The front axle of a concrete levelling robot has three pivots, one for rocking and two for steering, and each needs a pin through a steel fork of two 6 mm plates, 104 mm apart inside, with 16 mm bores reamed in line. Between the plates a boss turns on two acetal bushes, 8 mm long and centred 93 mm apart, which alone are to wear; each can press on the pin with 2.6 kN, in wet cement slurry. The rocking pivot's pin can go in only through a 26 mm hole in front of its fork, a closed steel wall stands 62 mm behind that fork, the pin must come out again for service, and 600 are needed a year.

The pin must stand still in the fork and let the boss turn on it. It is turned from 303 stainless, which resists the slurry and machines freely.

The shank is 15.96 mm, a running fit in the bushes. 2.6 kN on 16 x 8 mm is 20 MPa. The bush's centre lies 8.4 mm from the plate's, so bending is at most 22 N m, or about 54 MPa in a solid shank.

Under the head a 4.5 mm knurled neck measures 16.06 mm. Pressed into the first plate, it locks the pin, so the steel bores do not wear. The rest slides through freely, and the two steering pins can be driven back out. The rocking pivot's pin can't: the wall leaves 57 mm behind its nose, too little to swing a hammer, and a plain head would give a puller no hold. So the head has an M8 thread on the axis, 16 mm deep, by which a slide hammer can draw the pin out through the 26 mm hole. A greased M8 set screw keeps cement from setting in the thread. The steering cylinder crosses 9 mm in front of that head, and must come off first. The thread raises the bending stress to about 58 MPa.

The head is 20 mm across and passes the 26 mm hole. At the far end a 12 mm groove takes an E-clip, 0.8 mm beyond the plate, so that coated plates still fit. A 1 mm chamfer on the nose leads the pin through both bushes.

CAD program (build123d, mm):

```python
"""Kingpin."""

import functools
import math
from build123d import *

PLAY, RUN = 0.4, 0.04  # end play in welded and coated forks; what a pin is under its bore
PIVOT_D = 16
KNUCKLE_GAP = 104
KNUCKLE_T = 6
LINK_PIN_D = 12
FORK_GAP, FORK_T = 30, 5
FORK_W = FORK_GAP + 2 * FORK_T
SWING_PIN_D = 10
E_CLIPS = {16: (12, 23, 1.3), 12: (9, 18.5, 1.1), 10: (8, 16, 1)}  # DIN 6799 by pin: groove, outside, thickness
PINS = {"Kingpin": (PIVOT_D, KNUCKLE_GAP + 2 * KNUCKLE_T), "Link pin": (LINK_PIN_D, FORK_W), "Float pin": (LINK_PIN_D, FORK_W),
        "Swing pin": (SWING_PIN_D, FORK_W)}
PIN_HEAD_T, PIN_NOSE, CHAMFER = 3, 3, 0.5
KNURL_L, KNURL_OVER, KNURLED = 4.5, 0.06, ("Kingpin", "Link pin", "Swing pin")  # a knurled neck locks the pin in its fork, so that only the bush wears
PULL_TAP = 16  # thread M8 in the kingpin's head, for a slide hammer; a greased set screw shuts it
PITCH = {3: 0.5, 4: 0.7, 5: 0.8, 6: 1, 8: 1.25, 10: 1.5, 12: 1.75}
piece = functools.cache


def level(z=0):
    """Seen from above: x, y; faces up."""
    return Plane.XY.offset(z)


def side(y=0):
    """Seen from the right: x, z; faces -y."""
    return Plane.XZ.offset(-y)


def blend(before, corner, after, radius):
    """Start, middle and end of the arc that rounds a corner."""
    a, b = (before - corner).normalized(), (after - corner).normalized()
    half = math.radians(a.get_angle(b)) / 2
    run = radius / math.tan(half)
    return corner + a * run, corner + (a + b).normalized() * (radius / math.sin(half) - radius), corner + b * run


def outline(plane, corners):
    """A closed outline through corners (u, v) or (u, v, radius)."""
    points = [Vector(c[0], c[1]) for c in corners]
    turns = [blend(points[k - 1], p, points[(k + 1) % len(points)], c[2]) if c[2:] and c[2] else (p,) for k, (p, c) in enumerate(zip(points, corners))]
    with BuildSketch(plane) as sketch:
        with BuildLine():
            for last, turn in zip(turns[-1:] + turns, turns):
                if (turn[0] - last[-1]).length > 1e-6:
                    Line(last[-1], turn[0])
                if len(turn) == 3:
                    ThreePointArc(*turn)
        make_face()
    return sketch.sketch


def ring(plane, outer, inner):
    with BuildSketch(plane) as sketch:
        Circle(outer / 2)
        Circle(inner / 2, mode=Mode.SUBTRACT)
    return sketch.sketch


def cut(sketch, depth, both=False):
    extrude(sketch, depth, both=both, mode=Mode.SUBTRACT)


def spin(profile, mode=Mode.ADD):
    """Revolves corners (radius, z) about z."""
    revolve(outline(side(), profile), Axis.Z, mode=mode)


def blind_hole(plane, d, depth, centres=((0, 0),)):
    """A tapped hole that goes in along the plane's normal: the thread, then 3 pitches of core hole and the drill's point."""
    pitch = PITCH[d]
    core, floor = (d - pitch) / 2, depth + 3 * pitch
    for u, v in centres:
        at = Plane(plane.from_local_coords((u, v)), plane.x_dir, plane.z_dir)
        shape = outline(Plane(at.origin, at.x_dir, -at.y_dir), [(0, 0), (d / 2, 0), (d / 2, depth), (core, depth), (core, floor), (0, floor + 0.6 * core)])
        revolve(shape, Axis(at.origin, at.z_dir), mode=Mode.SUBTRACT)


def pin_profile(name):
    """From the nose to the head, which bears on z = 0."""
    d, grip = PINS[name]
    r, nose = (d - RUN) / 2, -grip - E_CLIPS[d][2] - 2 * PLAY - PIN_NOSE
    neck = [(r, -KNURL_L - CHAMFER), ((d + KNURL_OVER) / 2, -KNURL_L), ((d + KNURL_OVER) / 2, 0)] if name in KNURLED else [(r, 0)]
    return [(r - 1, nose), (r, nose + 1), *neck, (d / 2 + 2, 0), (d / 2 + 2, PIN_HEAD_T - CHAMFER), (d / 2 + 2 - CHAMFER, PIN_HEAD_T)]


def pin_groove(name):
    """Diameter, width and upper flank of the clip's groove."""
    d, grip = PINS[name]
    return E_CLIPS[d][0], E_CLIPS[d][2] + 0.05, -grip - 2 * PLAY


def clevis_pin(name):
    profile, (groove, width, at) = pin_profile(name), pin_groove(name)
    with BuildPart() as part:
        spin([(0, profile[0][1]), *profile, (0, PIN_HEAD_T)])
        cut(ring(level(at), 2 * groove, groove), -width)
        if name == "Kingpin":
            blind_hole(Plane((0, 0, PIN_HEAD_T), z_dir=(0, 0, -1)), 8, PULL_TAP)
    return part.part


@piece
def make_kingpin():
    return clevis_pin("Kingpin")


result = make_kingpin()
```
